The upper blade of a bench shear swings through 15° on this pivot, and the blade must not wander sideways, because the gap between the cutting edges is only 0.2 mm. The blade is 11.5 mm thick with a 22 mm bore. Behind it lie a hardened shim, 1 mm thick with a 17.5 mm bore, and then a 25 mm frame plate with a reamed 17 mm hole. The back of the plate is free for 35 mm. Cropping rod loads the pivot with 29 kN across its axis, at the middle of the blade's thickness. It is greased by hand and works in dust and scale. We build 3,000 shears a year, with one pivot each.

If the nut clamped the blade, the pivot would either bind or work loose. So this is a shoulder bolt. The nut pulls the shoulder onto shim and plate, and the blade turns on a journal that keeps its own length.

The journal is 21.95 mm in diameter and 11.55 long, which gives the 11.5 mm blade 0.05 mm of end play. Bearing pressure is 29,000/(21.95 × 11.5) = 115 MPa. The load acts 5.75 mm in front of the shoulder and tips it with about 165 N m. An M16 thread tightened to 50 kN holds the shoulder down against that.

The fitted shank is 16.95 mm and 24 long. It ends 2 mm inside the plate, so the nut bears on its washer and not on the shank. The 32 mm of thread takes washer, nut and locknut.

It is turned from 27 mm hexagon bar in 42CrMo4 and blackened. A 0.3 mm chamfer leads the journal into the blade.

The model, in CadQuery:

```python
"""Blade bolt."""

from math import cos, radians, tan
import cadquery as cq

ARM_T = 25
BLADE_T = 11.5
SHIM_T = 1
RUN_FIT = 0.05
BLADE_BORE = 22
SHORT = 2
BLADE_M = 16
BLADE_SEAT = 17
SHANK_L = SHIM_T + ARM_T - SHORT
BLADE_BOLT = 27, 10, [(BLADE_BORE - RUN_FIT, BLADE_T + RUN_FIT), (BLADE_SEAT - RUN_FIT, SHANK_L), (BLADE_M, 32)]
END_CHAMFER, LEAD_IN, HEAD_CROWN = 1, 0.3, 0.4


def hexagon(flats, height):
    """A hexagon on z = 0, its corners turned off at 30 degrees."""
    r = (flats - HEAD_CROWN) / 2
    drop = (flats - r) * tan(radians(30))
    crown = (
        cq.Workplane("XZ")
        .polyline([(r, height), (flats, height - drop), (flats, height)])
        .close()
        .revolve(360, (0, 0, 0), (0, 1, 0))
    )
    return cq.Workplane("XY").polygon(6, flats / cos(radians(30))).extrude(height).cut(crown)


def shank(steps):
    part = cq.Workplane("XY")
    z = 0
    for d, length in steps:
        part = part.copyWorkplane(cq.Workplane("XY", origin=(0, 0, z))).circle(d / 2).extrude(-length)
        z -= length
    part = part.faces("<Z").edges().chamfer(END_CHAMFER)
    # a journal
    return part.edges("%CIRCLE").edges(cq.selectors.RadiusNthSelector(-1)).edges("<Z").chamfer(LEAD_IN)


def bolt(flats, height, steps):
    return hexagon(flats, height).union(shank(steps))


result = bolt(*BLADE_BOLT)
```
